Both legs of a walking toy robot swing on rods that run from side to side through the gearbox. Each rod sits in 5.08 mm bores in plastic bosses, which end 21.9 mm either side of the robot's middle; outside them, from 22.2 to 34.2 mm, turns an acetal hub with a 5.2 mm bore, which rocks 6.6° each way and must be kept on by something that a worker can fit by hand. If a child forces a leg, the hub's middle is loaded with 306 N square to the rod. The toy has two such rods, so 200,000 are needed a year, and they must not rust in damp rooms.

The force acts 6.3 mm outside the boss, so the rod bends with 306 × 6.3 = 1,900 N mm. At 5 mm diameter that is 157 MPa, which is easy for steel. I take 23MnB4 wire, cut to 73 mm and pointed on a heading machine, with nickel plating against rust. Turning would waste metal and time at this number.

Each end has a groove 4 mm in diameter and 0.75 mm wide for a DIN 6799 clip, which suits shafts from 5 mm. The groove starts 34.4 mm from the middle and leaves 0.2 mm outside the hub. It is rolled, not cut, so the rod needs no lathe. Beyond the groove 1.35 mm of rod, its point included, backs the clip. Both ends are alike, so the rod can't go in the wrong way round, and 0.3 mm points lead it through the bores.

The model, in build123d:

```python
"""Hip rod."""

import math
from functools import cache
from build123d import *

ARC = "arc"  # in place of a corner radius: an arc runs through this point, from the one before to the next
RUN = 0.2
HIP_HUB = (22.2, 34.2)
ROD_D = 5
ROD_LONG = 73
CLIP_GROOVE = 4
CLIP_THICK = 0.7
CLIP_AT = HIP_HUB[1] + RUN


def box_outline(u0, u1, v0, v1, radius=0):
    return [(u0, v0, radius), (u1, v0, radius), (u1, v1, radius), (u0, v1, radius)]


def outline(points, plane=Plane.XY):
    """A closed wire through points (u, v, corner radius)."""
    flat, runs = [plane.from_local_coords((p[0], p[1], 0)) for p in points], []
    for k, p in enumerate(flat):
        before, after, radius = flat[k - 1], flat[(k + 1) % len(flat)], (*points[k], 0)[2]
        if radius in (0, ARC):
            runs.append((before, p, after) if radius else (p,))
            continue
        half = math.radians((before - p).get_angle(after - p)) / 2
        run = min(radius / math.tan(half), 0.48 * (before - p).length, 0.48 * (after - p).length)
        a, b = (before - p).normalized(), (after - p).normalized()
        runs.append((p + a * run, p + (a + b).normalized() * (run * (1 - math.sin(half)) / math.cos(half)), p + b * run))
    edges = []
    for run, following in zip(runs, runs[1:] + runs[:1]):
        if len(run) == 3:
            edges.append(Edge.make_three_point_arc(*run))
        if (following[0] - run[-1]).length > 1e-6:
            edges.append(Edge.make_line(run[-1], following[0]))
    return Wire(edges)


def turned(profile, origin=(0, 0, 0), axis=(0, 0, 1), seam=None, angle=360):
    """A profile of (radius, height, corner radius) revolved about an axis."""
    axis = Vector(axis).normalized()
    seam = Vector(seam) if seam else Plane(origin, z_dir=axis).x_dir
    return Solid.revolve(Face(outline(profile, Plane(origin, x_dir=seam, z_dir=seam.cross(axis)))), angle, Axis(origin, axis))


def rod_profile():
    r, end = ROD_D / 2, ROD_LONG / 2
    return [(0, -end), (r - 0.3, -end), (r, 0.3 - end), (r, end - 0.3), (r - 0.3, end), (0, end)]


def rod_grooves():
    return [sorted((side * CLIP_AT, side * (CLIP_AT + CLIP_THICK + 0.05))) for side in (-1, 1)]


@cache
def make_hip_rod():
    """Along z, from its middle, with a groove for an E-clip at each end."""
    with BuildPart() as hip_rod:
        add(turned(rod_profile()))
        add([turned(box_outline(CLIP_GROOVE / 2, ROD_D, *groove)) for groove in rod_grooves()], mode=Mode.SUBTRACT)
    return hip_rod.part


result = make_hip_rod()
```
